We need the outer skin of a centrifuge's control panel: the surface that users press and wipe with water and ethanol. Nothing may leak past it to the electronics.

It is bonded to a plastic carrier, 462 × 78 mm. Positions (u, v) are in mm from the middle of the lower edge.

- Keys: six round, 11 across, at u −210, −160 and v 16, 31.5, 47. Eight 15 × 15 from u −105 every 18, v 12.5. Twelve 15 × 9 at u 46, 65, 84 and v 9, 21.5, 34, 46.5. One 15 × 22 at (104, 15.5). Four 15 × 15 at u 187, 206 and v 13, 32.
- The carrier is open under each key, 0.5 wider all round.
- Lamps, 4 across: u −201, v 8.25 to 47 every 7.75; and u −81, −27, 9 at v 24.5.
- Clear display pane: 160 × 43 at (−45, 43.5), level with the carrier; 152 × 28 must stay visible.

With this part over them, the switches snap at 3.6 N and travel 0.55 mm. Yearly need: 2,500.

One unbroken sheet over all 31 keys leaves no gaps round them for liquid to enter. I chose PET film, 0.254 mm thick, because it stands repeated flexing and wiping with ethanol. It is embossed over a heated tool and then trimmed.

Each key is raised by 0.6 mm, with sloping sides. The switch travels 0.55 mm, so a pressed key comes down almost level with the sheet and the film bends instead of stretching. The raised edge also lets a finger find the key. The nine lamp spots are raised in the same way.

The keys' outlines stay 0.5 mm inside the carrier's openings, which leaves a flexible border round each one. Square keys have 1.6 mm corner radii.

The display window is cut out at 152 × 28 mm, so the view is through the clear pane alone. The film overlaps the pane by 4 mm at the ends and 7.5 mm above and below. That band is bonded all round and keeps liquid out.

The part in CadQuery (millimetres):

```python
"""Key film."""

import cadquery as cq

PANEL_W = 462
PANEL_H = 78
FILM_T = 0.254
EMBOSS = 0.6
KEYS = [  # u, v, width, height
    *[(u, v, 11, 11) for u in (-210, -160) for v in (47, 31.5, 16)],
    *[(-105 + 18 * k, 12.5, 15, 15) for k in range(8)],
    *[(u, 46.5 - 12.5 * k, 15, 9) for k in range(4) for u in (46, 65, 84)],
    (104, 15.5, 15, 22),
    *[(u, v, 15, 15) for v in (32, 13) for u in (187, 206)]]
LAMPS = [(-201, 47 - 7.75 * k) for k in range(6)] + [(u, 24.5) for u in (-81, -27, 9)]
DISPLAY_AT = (-45, 43.5)
DISPLAY_VIEW = (152, 28)


def key_shapes(sunk):
    """Embossed keys and lamps, lowered by sunk and smaller all round by a quarter of it."""
    less = sunk / 4
    shapes = cq.Workplane("XY")
    for u, v, w, h in KEYS + [(u, v, 4, 4) for u, v in LAMPS]:
        plane = cq.Workplane("XY", origin=(u, v, -sunk))
        if w == h < 13:
            profile = plane.circle(w / 2 - less)
        else:
            profile = plane.placeSketch(
                cq.Sketch().rect(w - 2 * less, h - 2 * less).vertices().fillet(1.6 - less)
            )
        shapes.add(profile.extrude(EMBOSS, taper=35))
    return shapes


display = (
    cq.Workplane("XY", origin=(*DISPLAY_AT, 0))
    .box(*DISPLAY_VIEW, 2)
    .edges("|Z")
    .fillet(1)
)

film = (
    cq.Workplane("XY", origin=(0, 0, -FILM_T))
    .box(PANEL_W, PANEL_H, FILM_T, centered=(True, False, False))
    .union(key_shapes(0))
    .cut(key_shapes(FILM_T))
    .cut(display)
)

result = film
```
